Please design the yoke that closes a transformer's core after the coil has been slid on.

Datum: the middle of the joint plane. Below it stands an E-shaped pack, 47.5 mm deep (Y), with legs 25, 50 and 25 mm wide and 25 mm gaps, 150 mm over all (X). Both packs follow the EI 150 sheet, which has an 8 mm hole in the middle of each corner. The centre leg brings up alternating flux at 1.38 T and 50 Hz; half returns through each outer leg. The yoke may lose no more than 5 W.

The E sheets are 0.5 mm thick and punched in pairs, leg to leg, which leaves openings of 25 x 150 mm. The two packs are joined from outside at X ±75, where nothing may stand proud. An earth connection goes on top. The finished core is impregnated with resin. 20,000 a year.

Half the centre leg's flux runs each way, so 25 mm of height keeps the yoke at the legs' 1.38 T. That is also the width of the openings between two facing Es, so each I sheet comes out of metal that would be scrap.

I use 91 sheets of 0.5 mm M400-50A, stamped and interlocked in the die. At about 3.4 W/kg, 1.27 kg loses 4.3 W.

The packs are welded without filler along both outer edges of the joint. Each edge has a small nib of 1.2 mm radius to melt, set in a notch 0.4 mm deep so that it ends flush with the side.

The two 8 mm holes sit in the middle of the corners. The narrowest iron there runs from the inner corner to the hole, 13.7 mm, and from the hole to the nearest outer edge, 8.5 mm. That makes 22 mm, less than the 25 mm of the leg, so the flux density rises to about 1.56 T beside the holes, still short of saturation. Even if all 0.4 kg of the two corners ran at that, at about 4.4 W/kg, the yoke would lose 4.7 W, within the 5 W.

CAD program (build123d, mm):

```python
"""I stack."""

from build123d import *

CORE_W, STACK, CORE_HOLE = 150, 47.5, 8
LEG, TONGUE, WINDOW_H = CORE_W / 6, CORE_W / 3, CORE_W / 2
FACE = STACK / 2
BEAD_R, BEAD_W, BEAD_H = 1.2, 2, 0.4


def span(u0, u1, v0, v1, mode=Mode.ADD):
    """A rectangle of the open sketch, by its sides."""
    Polygon((u0, v0), (u1, v0), (u1, v1), (u0, v1), align=None, mode=mode)


def core_section():
    """The closed core, with a weld nib sunk flush at each outer joint; the origin is on the joint."""
    with BuildSketch(mode=Mode.PRIVATE) as section:
        span(-CORE_W / 2, CORE_W / 2, -WINDOW_H - LEG, LEG)
        with GridLocations(CORE_W, 0, 2, 1):
            Rectangle(2 * BEAD_H, BEAD_W, mode=Mode.SUBTRACT)
        with GridLocations(CORE_W - 2 * BEAD_R, 0, 2, 1):
            Circle(BEAD_R)
        with Locations((0, -WINDOW_H / 2)):
            with GridLocations(TONGUE + LEG, 0, 2, 1):
                Rectangle(LEG, WINDOW_H, mode=Mode.SUBTRACT)
            with GridLocations(CORE_W - LEG, WINDOW_H + LEG, 2, 2):
                Circle(CORE_HOLE / 2, mode=Mode.SUBTRACT)
    return section.sketch


with BuildPart() as stack:
    with BuildSketch(Plane.XZ):
        add(core_section())
    extrude(amount=FACE, both=True)
    split(bisect_by=Plane.XY, keep=Keep.TOP)

result = stack.part
```
